This cap receives the inner end of a glass capillary in the first vacuum stage of a mass spectrometer. It stops the glass at the right depth, gives its plated end a voltage and lets the ion jet out.

Measure from the glass's inner end. The glass is 6.5 mm across with a 0.5 mm bore, and its edge is bevelled, which leaves a flat end 5.5 mm across. Towards the vacuum, the tip of a skimmer cone lies 7.5 mm away, at another voltage. The other way, an insulating PEEK holder has a 10 mm bore from 4.5 to 9.5 mm, closed by a shoulder. The cap goes in from the vacuum side. A coil spring, 4.5 mm outside and 3 mm long when fitted, makes contact with the plating. A fine supply wire must also be attached.

Air pressure pushes the glass inwards with 0.1 MPa × π/4 × 6.5² = 3.3 N. Chemists take the glass out often and slide it back blind. 500 a year.

Air pressure pushes the glass, and with it the cap, out of the holder. The cap is therefore knurled to 10.06 mm and pressed into the 10 mm bore. The knurl bites into the PEEK and holds against the 3.3 N.

It is turned from stainless 316, so that the supply wire can be welded on, and electropolished.

- **Guide:** a 6.6 mm bore, 9.5 mm long, leads the glass in with 0.1 mm of clearance.
- **Stop:** the bore then steps down to 5 mm. The glass's flat end is 5.5 mm across, so its rim lands on the step.
- **Spring pocket:** the pocket below the step is 3 mm deep, the spring's fitted length. The spring touches the plating whenever the glass is home. A plain 5 mm pocket would be 0.5 mm wider than the spring, which could jump out as the glass is drawn, and the plating would lose its contact. The pocket's lowest 0.4 mm is therefore only 4.3 mm wide. It squeezes the spring's last coil, of 0.3 mm wire, by 0.2 mm and holds it while the glass is out. A cone 0.6 mm long widens the pocket to 5 mm again. It leads the last coil in as a rod pushes the spring home, and leaves the other coils free to move.
- **Outlet:** a 2 mm hole in the 1.5 mm end wall gives the jet from the 0.5 mm bore free passage.

The cap is 14 mm long and ends 3 mm before the skimmer's tip. Its nose is chamfered.

The model, in OpenSCAD:

```openscad
// Exit cap. z = 0 is its outlet face, 4.5 mm from the glass's inner end towards the vacuum; z runs towards the glass.

$fn = 96;

MAN_FRONT = 185;
HOUSING_X = MAN_FRONT - 3;
CAPILLARY_X = 172.5;
CAP_X = 168;
EXIT_SPRING = [4.5, 0.3, 3];
SPRING_GRIP = [EXIT_SPRING[0] - 0.2, 0.4, 0.6];  // bore, depth, lead-in: holds the spring's last coil while the glass is out

stop = CAPILLARY_X - CAP_X;
length = HOUSING_X - CAP_X;
eps = 0.01;

// A profile of [r, z] revolved about z.
module turned(profile) {
    rotate_extrude()
        polygon(profile);
}

difference() {
    turned([[1, 0], [3.5, 0], [5.03, 1.5], [5.03, length - 0.5], [4.8, length], [1, length]]);  // knurled in its holder
    translate([0, 0, stop - EXIT_SPRING[2]])
        turned([[0, 0], [SPRING_GRIP[0] / 2, 0], [SPRING_GRIP[0] / 2, SPRING_GRIP[1]], [2.5, SPRING_GRIP[1] + SPRING_GRIP[2]],
                [2.5, EXIT_SPRING[2] + eps], [0, EXIT_SPRING[2] + eps]]);
    translate([0, 0, stop])
        cylinder(d = 6.6, h = length);
}
```
